Three joints of a wafer-handling arm need the same pin. The arm works in vacuum, so nothing may shed or trap much gas.

At each joint a lower member has an 8 mm hole, in metal 10 or 12 mm thick. Take its top face as zero. The upper member's eye turns above it, from 1 to 23 mm. The eye holds two ball bearings of 10 mm bore and 5 mm width, one flush with each face. Their inner rings are 12.9 mm outside. The pin stays fixed in the lower member, carries both inner rings and keeps the upper one from creeping off. Nothing may rub on the eye.

With the arm stretched out, its weight and load tilt a pin with up to 4 N m. The joints swing slowly to and fro. At three per machine, we need 36 a year.

The tilting moment peaks where the pin leaves the lower member. A solid 8 mm shank has a modulus of 50 mm³, so 4,000 / 50 = 80 MPa, which 304 stainless carries without any coating that could flake.

The shank is 8.02 mm, a press fit in the 8 mm hole. It reaches 10 mm down, and its last millimetre is tapered to start it straight.

Between shank and journal stands a collar, 1 mm high and 12.5 mm across. It sets the gap under the eye and carries the lower inner ring. Being smaller than that ring's 12.9 mm, it touches nothing that turns.

The journal is 10.01 mm, for a light press in the bearings, and 22 mm long, so it ends flush with the upper ring. An M5 thread in its end takes a flanged screw that holds that ring down. The screw must be a vented one, drilled through its length, or the blind hole under it would trap air.

The pin is turned from bar, then both fits are ground.

The part in build123d (millimetres):

```python
"""Pivot pin. Its zero is the top of the collar, 1 mm above the lower member's top face."""

from functools import cache
from math import radians, tan
from build123d import *

COARSE = {3: 0.5, 4: 0.7, 5: 0.8, 6: 1, 8: 1.25, 10: 1.5, 12: 1.75, 16: 2}  # pitches by thread
BEARING_FIT = 0.01
DOWEL_FIT = 0.02
DRILL_POINT = tan(radians(20)) / 2
MIDDLE = ((0, 0),)
UP = (0, 0, 1)
RIGHTWARD = (1, 0, 0)
REARWARD = (0, 1, 0)
WAYS = {"X": RIGHTWARD, "Y": REARWARD, "Z": UP}


def across(axis, level):
    return {"X": Plane.YZ.offset(level), "Y": Plane.XZ.offset(-level), "Z": Plane.XY.offset(level)}[axis]


def turned(profile, at=Location(), mode=Mode.ADD):
    """Revolves a closed profile of (radius, height) about the z axis of "at"; a third number chamfers that corner."""
    with BuildSketch(Plane.XZ) as section:
        Polygon(*(p[:2] for p in profile), align=None)
        for r, z, size in (p for p in profile if len(p) > 2):
            chamfer(section.vertices().sort_by_distance((r, z))[0], size)
    revolve(at * section.sketch, Axis.Z.located(at), mode=mode)


def sink(profile, a, b, at, axis):
    """Sinks a round form of (radius, depth) from the face at a toward b."""
    with BuildPart(mode=Mode.PRIVATE) as form:
        turned([(0, 0), *profile])
    with Locations(*(Plane(across(axis, a).from_local_coords(p), z_dir=Vector(WAYS[axis]) * (b - a)) for p in at)):
        add(form.part, mode=Mode.SUBTRACT)


def tap(d, a, b, at=MIDDLE, axis="Z", pitch=None, drilled=None):
    """A blind thread. Its core hole runs on for two pitches, or is "drilled" so deep."""
    pitch, depth = pitch or COARSE[d], abs(b - a)
    core, end = round(d - pitch + 0.001, 1), drilled or depth + 2 * pitch
    sink([(d / 2, 0), (d / 2, depth), (core / 2, depth), (core / 2, end), (0, end + DRILL_POINT * core)], a, b, at, axis)


BEARINGS = {686: (6, 13, 5), 6800: (10, 19, 5), 6802: (15, 24, 5), 6001: (12, 28, 8), 6008: (40, 68, 15)}


def journal(code):
    d = BEARINGS[code][0]
    return d + (BEARING_FIT if d > 6 else BEARING_FIT / 2)  # k5 to m5


EYE_H = 22
PLAY = 1
PIN_SHANK = 8


@cache
def make_arm_pin(length):
    shank, r = (PIN_SHANK + DOWEL_FIT) / 2, journal(6800) / 2
    with BuildPart() as pin:
        turned([(0, -11), (shank - 0.4, -11), (shank, -10), (shank, -PLAY), (6.25, -PLAY), (6.25, 0), (r, 0), (r, length, 0.4), (0, length)])
        tap(5, length, length - 7.5)
    return pin.part


@cache
def make_pivot_pin():
    return make_arm_pin(EYE_H)


result = make_pivot_pin()
```
